A round steel head on top of a lift arm houses a slip ring with live mains, and needs a closure against dust and hands. The head's rim is the datum: 203 mm outside, 189 mm inside, flat, with four M4 threads on a 196 mm circle at 45° to the arm. The slip ring ends 13 mm below the rim. A moving 5 mm wire rope crosses the middle of the head, its underside 28 mm above the rim, and can drop on the closure when it goes slack. Keep everything, screw heads included, within 20 mm of the rim. No steady load. It comes off only to service the slip ring, about 2.96 m above the floor. Make 200 a year.

A flat disc does the job: S235, laser cut to 203 mm so that it ends flush with the head, then tumbled and powder coated. At 6 mm it spans the 189 mm opening without ribs and takes a falling rope. With button heads it stands about 8 mm above the rim, which leaves the rope some 20 mm.

A disc coated all over has no sure earth: a loose mains lead could make it live, and with it the steel rope that drops on it. So the screws tie the lid to the earthed head. Before coating, a spot 10 mm across is masked round each hole on the top face, out to the disc's edge. The screw heads are 7.6 mm wide and can sit 0.25 mm off centre, so they still land on bare steel. A smear of grease keeps the spots from rusting. The head's designer is asked to keep the coating out of the four M4 threads. Whoever closes the head, at first or after service, tests that the lid is earthed.

The four holes are drilled to 4.5 mm. On the given circle they leave only 1.25 mm of metal to the edge. That is thin, but the screws only hold the disc down. Moving them inward would miss the middle of the head's wall.

The model, in CadQuery:

```python
"""Head lid."""

import cadquery as cq

CLEAR = {3: 3.4, 4: 4.5, 5: 5.5, 6: 6.6, 8: 9, 10: 11, 12: 13.5, 16: 18}
HEAD_D = 203
LID_T = 6
HEAD_BORE = 189

result = (
    cq.Workplane("XY")
    .circle(HEAD_D / 2)
    .extrude(LID_T)
    .faces(">Z")
    .workplane(origin=(0, 0, LID_T))
    .polarArray((HEAD_D + HEAD_BORE) / 4, 45, 360, 4)
    .hole(CLEAR[4])  # mask a 10 mm spot round each on the top face before coating: the screws earth the lid
)
```
